The last gear of a robot's right mop drive has two tasks: spin the mop, and lift it off rugs when the motor reverses. Heights are from the underside of its teeth.

- Driven by a 12-tooth pinion, module 0.8, 22.4 mm away, from −0.7 to 6.5 mm. The ratio must be 44:12.
- Through it runs an 11.9 mm spindle with a 2.5 mm steel cross pin, which projects on one side to a radius of 8.2 mm.
- With the mop on the floor, the pin's axis is at 10.5 mm. It must be free to sink 3 mm, and be lifted 9 mm.
- Mopping: clockwise from above, 0.22 N m, 0.8 at a jam. In reverse a brake holds the spindle with 30 N mm; a spring and the mop push down with 5 N.
- A fixed ring of 10.7 to 12.3 mm radius carries the gear from below. Above the teeth it turns in an 18.3 mm bore.
- 300,000 a year.

The gear carries an 18 mm tube with one helical ramp cut into it, and a 60° lug that fills the rest of the turn.

Clockwise, the lug comes up behind the pin at the ramp's foot and drives it. There the ramp lies 3 mm below the pin's working height, so the spring can press the mop into a hollow. In reverse the braked pin first crosses that free stretch of 75°, then climbs 9 mm in 225°. At a mean radius of 7.2 mm this is a slope of about 18°. With a friction coefficient of 0.2 it takes some 20 N mm, less than the brake's 30.

The lug's flanks are set back by the pin's radius, so the pin lies along them. In a jam it presses with 800 / 7.2 = 111 N over a length of about 1.9 mm. A round pin touches a flat flank only in a strip, at first some 0.34 mm wide, and 170 MPa there is more than acetal bears. So the pin beds in: at acetal's yield stress of about 65 MPa the strip is 111 / (1.9 x 65) = 0.9 mm wide, and the dent 0.9² / (8 x 1.25) = 0.08 mm deep. The lug still drives the pin, and in reverse it turns away from it. To sink, the pin must climb the dent's edge, which slopes at up to 21°. At 0.22 N m the dent holds it, but over a hollow the floor no longer drags on the mop, and only the brake's 30 N mm press the pin on the flank, with 30 / 7.2 = 4.2 N. Then 4.2 x tan(21° + 11°) = 2.6 N frees it, and at that height the spring and the mop push down with 3.4 N.

The bore narrows from 12.55 mm at the top to 12.1 mm at the underside, where it clears the spindle by 0.1 mm a side. A recess leaves a 2 mm web under the 6.4 mm wide teeth. Teeth, bore and ramp lie in one mould half and stay true to each other.

The model, in CadQuery:

```python
"""Right cam gear. The underside of its teeth lies at z = 38.5."""

import math
import cadquery as cq

WALL, DRAFT = 2, 0.6


def polar(radius, angle, centre=(0, 0)):
    return centre[0] + radius * math.cos(math.radians(angle)), centre[1] + radius * math.sin(math.radians(angle))


BACKLASH = 0.14
PIN_D = 2.5
OUTPUT_Z = (1, 7.4)
PAD_LIFT = 9
MOP_Z = 45.9
SPINDLE_D = 12
CROSS_PIN_Z = 49
CAM_D, CAM_TURN, CAM_SINK = 18, 225, -75  # the ramp runs on 3 mm below the floor, so that the spring presses the pad


def teeth(module, count, z):
    """Involute spur teeth, 20 degrees; the first points along +x."""
    pitch = module * count / 2
    base, tip, root = pitch * math.cos(math.radians(20)), pitch + module, pitch - 1.25 * module
    middle = (root + tip) / 2

    def involute(a):
        return math.tan(a) - a

    def half(r):
        return math.degrees((math.pi * module - BACKLASH) / 4 / pitch + involute(math.radians(20)) - involute(math.acos(base / r)))

    def at(r, side, tooth):
        return polar(r, 360 * tooth / count + side * half(r))

    profile = cq.Workplane("XY", origin=(0, 0, z)).moveTo(*at(root, -1, 0))
    for k in range(count):
        profile = (
            profile.threePointArc(at(middle, -1, k), at(tip, -1, k))
            .lineTo(*at(tip, 1, k))
            .threePointArc(at(middle, 1, k), at(root, 1, k))
        )
        if k < count - 1:
            profile = profile.lineTo(*at(root, -1, k + 1))
    return profile.close()


hand = -1

module, count = 0.8, 44
z0, z1, top = MOP_Z - OUTPUT_Z[1], MOP_Z - OUTPUT_Z[0], CROSS_PIN_Z + PAD_LIFT + 1.5

# the cam's ramp, less the lug between its two ends
section = cq.Workplane("XZ").moveTo(7.3, 9).rect(4.6, 18).val()
ramp = cq.Solid.makeLoft(
    [
        section.moved(cq.Location(cq.Vector(0, 0, CROSS_PIN_Z - 1.35 + PAD_LIFT * a / CAM_TURN), cq.Vector(0, 0, 1), hand * a))
        for a in range(CAM_SINK - 20, CAM_TURN + 21, 17)
    ]
)
half = (360 + CAM_SINK - CAM_TURN) / 2
corner = polar(PIN_D / 2 / math.sin(math.radians(half)), hand * (CAM_TURN + half))
lug = (
    cq.Workplane("XY", origin=(0, 0, z0 + WALL))
    .polyline([corner, polar(14, hand * CAM_SINK, corner), polar(14, hand * CAM_TURN, corner)])
    .close()
    .extrude(top + 20 - z0 - WALL, taper=0.55)
)
ramp = cq.Workplane(obj=ramp).cut(lug)

# ring-shaped pocket around the cam, 2 degrees of draft
inner, outer = CAM_D / 2 + 0.2, (module * (count - 2.5) - 3.4) / 2
slope = (z1 - z0 - WALL) * math.tan(math.radians(2))
ring = (
    cq.Workplane("XZ")
    .polyline([(inner, z1), (outer, z1), (outer - slope, z0 + WALL), (inner + slope, z0 + WALL)])
    .close()
    .revolve(360, (0, 0, 0), (0, 1, 0))
)

cam = cq.Workplane("XY", origin=(0, 0, z1)).circle(CAM_D / 2).extrude(top - z1, taper=DRAFT)
bore = cq.Workplane("XY", origin=(0, 0, top)).circle((SPINDLE_D + 0.55) / 2).extrude(z0 - top, taper=DRAFT)

result = teeth(module, count, z0).extrude(z1 - z0).cut(ring).union(cam).cut(ramp).cut(bore)
```
